- Supply terminal of a 16 A, 250 V snap switch; it also anchors the switch's spring and tongue.
- Datum: underside of the moulded block above, z = 0; x across, y negative to the front.
- Wire: 6.3 x 0.8 mm tab to IEC 61210, centred at x = -1.2, tip at y = -41.2, pushed on with 80 N.
- Block: 2 mm rivets at x = -12.5 and -1.3, y = -25.3.
- Snap spring: 5 mm wide root, top face at z = -2.7, held by a 1.5 mm rivet at x = -13.2, y = -17; it must be free from x = -10.9.
- Tongue: its corner thrusts toward -x with 18 N at x = 3.9, y = -17, z = -2.15, and rocks 2 degrees.
- The spring's window, x = 0.8 to 9.4 and 3.6 mm wide, lets this part pass through.
- Yearly: 300,000.

The tab must be 0.8 mm thick, so the whole terminal is one 0.8 mm sheet of C260 brass, cut and bent in a progressive die and tinned. The tab has its detent hole and a 10 degree bevel on both faces.

A cross bar takes both block rivets. From it a foot 4.6 mm wide steps down 1.9 mm to the spring's root and ends at x = -10.9, where the spring begins to flex.

On the other side an arm 3.1 mm wide runs out and bends down through the spring's window. The tongue pushes on it edgewise: 18 N at 5.3 mm from the bar is 95 N mm, or about 75 MPa of bending. A notch of 120 degrees in its edge seats the tongue's corner and leaves it free to rock.

The distance from rivet hole to notch, 17.1 mm, sets the tongue's thrust. Both are therefore cut against the same pilots.

The model, in FreeCAD:

```python
"""Common terminal. Its foot carries the snap spring, and the notch in its anchor seats the tongue."""

from math import radians, tan
import FreeCAD as App
import Part
from FreeCAD import Vector

PLAY = 0.1
SEAT_Z = 13.5
RIVET_X = 12.5
MID_RIVET_X = -1.3
RIVET_Y = -25.3
RIVET_D = 2
TAB_W, TAB_T, TAB_L, TAB_HOLE, TAB_CORNER, TAB_BEND, SHOULDER = 6.3, 0.8, 8, 1.65, 1.2, 0.65, 0.8
HOLE_AT, BEVEL_L, BEVEL = 4.5, 1, 10
COMMON_X = -1.2
COMMON_TIP = -41.2
BAR_LEFT, BAR_RIGHT, BAR_FRONT, BAR_BACK, FINGER_W, ANCHOR_W, ANCHOR_DROP = -15.5, 4.3, -28.3, -22.3, 4.6, 3.1, 3
FOOT_Y = -21.3
FOOT_DROP = 1.9
FOOT_SLOPE = 60
BLADE_Y = -17
BLADE_T = 0.2
ROOT_W = 5
ROOT_RIVET_D = 1.5
EDGE_X, EDGE_RISE, VEE = 3.9, 0.65, 1.4  # the tongue's seat, a notch of 120 degrees
ROOT_RIVET_X = BAR_LEFT + FINGER_W / 2
BLADE_Z = SEAT_Z - TAB_T - FOOT_DROP - BLADE_T


def prism(points, direction):
    """A closed outline, extruded."""
    return Part.Face(Part.makePolygon(points + points[:1])).extrude(direction)


def edge_at(shape, point):
    """The edge whose middle is nearest to the point."""
    return min(shape.Edges, key=lambda edge: edge.CenterOfMass.distanceToPoint(point))


def strip(x, width, outline, outer, inner):
    """A strip of bent sheet, with the corners outside and inside its bends rounded."""
    piece = prism([Vector(x - width / 2, y, z) for y, z in outline], Vector(width, 0, 0))
    for corners, radius in ((outer, TAB_BEND + TAB_T), (inner, TAB_BEND)):
        piece = piece.makeFillet(radius, [edge_at(piece, Vector(x, y, z)) for y, z in corners])
    return piece


SEAT_EDGE_Z = BLADE_Z + BLADE_T / 2 + EDGE_RISE - SEAT_Z
BEVEL_H = BEVEL_L * tan(radians(BEVEL))


def tab(x, tip):
    """A tab with its detent hole, and a bevel on both faces that leads the receptacle on."""
    blade = Part.makeBox(TAB_W, TAB_L, TAB_T, Vector(x - TAB_W / 2, tip, -TAB_T))
    corners = [edge_at(blade, Vector(x + side * TAB_W / 2, tip, -TAB_T / 2)) for side in (-1, 1)]
    blade = blade.makeFillet(TAB_CORNER, corners)
    hole = Part.makeCylinder(TAB_HOLE / 2, TAB_T, Vector(x, tip + HOLE_AT, -TAB_T))
    bevels = [
        prism([Vector(x - TAB_W, y, z) for y, z in outline], Vector(2 * TAB_W, 0, 0))
        for outline in (
            [(tip, 0), (tip, -BEVEL_H), (tip + BEVEL_L, 0)],
            [(tip, -TAB_T), (tip + BEVEL_L, -TAB_T), (tip, BEVEL_H - TAB_T)],
        )
    ]
    return blade.cut(hole).cut(bevels[0]).cut(bevels[1])


# The foot steps down from the bar
start, end = BAR_BACK - 1, BLADE_Y + ROOT_W / 2
miter = TAB_T / 2 * tan(radians(FOOT_SLOPE / 2))
step_y = FOOT_Y + FOOT_DROP / tan(radians(FOOT_SLOPE))
upper_out, upper_in = (FOOT_Y + miter, 0), (FOOT_Y - miter, -TAB_T)
lower_in, lower_out = (step_y + miter, -FOOT_DROP), (step_y - miter, -FOOT_DROP - TAB_T)
foot = strip(
    ROOT_RIVET_X,
    FINGER_W,
    [(start, 0), upper_out, lower_in, (end, -FOOT_DROP), (end, -FOOT_DROP - TAB_T), lower_out, upper_in, (start, -TAB_T)],
    [upper_out, lower_out],
    [upper_in, lower_in],
)
rivet_hole = Part.makeCylinder(
    (ROOT_RIVET_D + PLAY) / 2, FOOT_DROP + TAB_T, Vector(ROOT_RIVET_X, BLADE_Y, -FOOT_DROP - TAB_T)
)

# The anchor turns straight down, and has the notch in its outer side
anchor_out, anchor_in = (BLADE_Y + TAB_T / 2, 0), (BLADE_Y - TAB_T / 2, -TAB_T)
anchor_end = -TAB_T - ANCHOR_DROP
anchor = strip(
    BAR_RIGHT - ANCHOR_W / 2,
    ANCHOR_W,
    [(start, 0), anchor_out, (anchor_out[0], anchor_end), (anchor_in[0], anchor_end), anchor_in, (start, -TAB_T)],
    [anchor_out],
    [anchor_in],
)
notch_outline = [(EDGE_X, SEAT_EDGE_Z), (BAR_RIGHT, SEAT_EDGE_Z - VEE / 2), (BAR_RIGHT, SEAT_EDGE_Z + VEE / 2)]
notch = prism([Vector(x, BLADE_Y - TAB_T, z) for x, z in notch_outline], Vector(0, 2 * TAB_T, 0))

left, right, neck = COMMON_X - TAB_W / 2 - SHOULDER, COMMON_X + TAB_W / 2, COMMON_TIP + TAB_L
bar_outline = [(left, neck), (right, neck), (right, BAR_FRONT), (BAR_RIGHT, BAR_FRONT), (BAR_RIGHT, BAR_BACK), (BAR_LEFT, BAR_BACK), (BAR_LEFT, BAR_FRONT), (left, BAR_FRONT)]
terminal = prism([Vector(x, y, 0) for x, y in bar_outline], Vector(0, 0, -TAB_T))
for x in (-RIVET_X, MID_RIVET_X):
    terminal = terminal.cut(Part.makeCylinder((RIVET_D + PLAY) / 2, TAB_T, Vector(x, RIVET_Y, -TAB_T)))
terminal = terminal.fuse(tab(COMMON_X, COMMON_TIP)).fuse(foot).cut(rivet_hole).fuse(anchor).cut(notch)

result = terminal.removeSplitter()
Part.show(result)
```
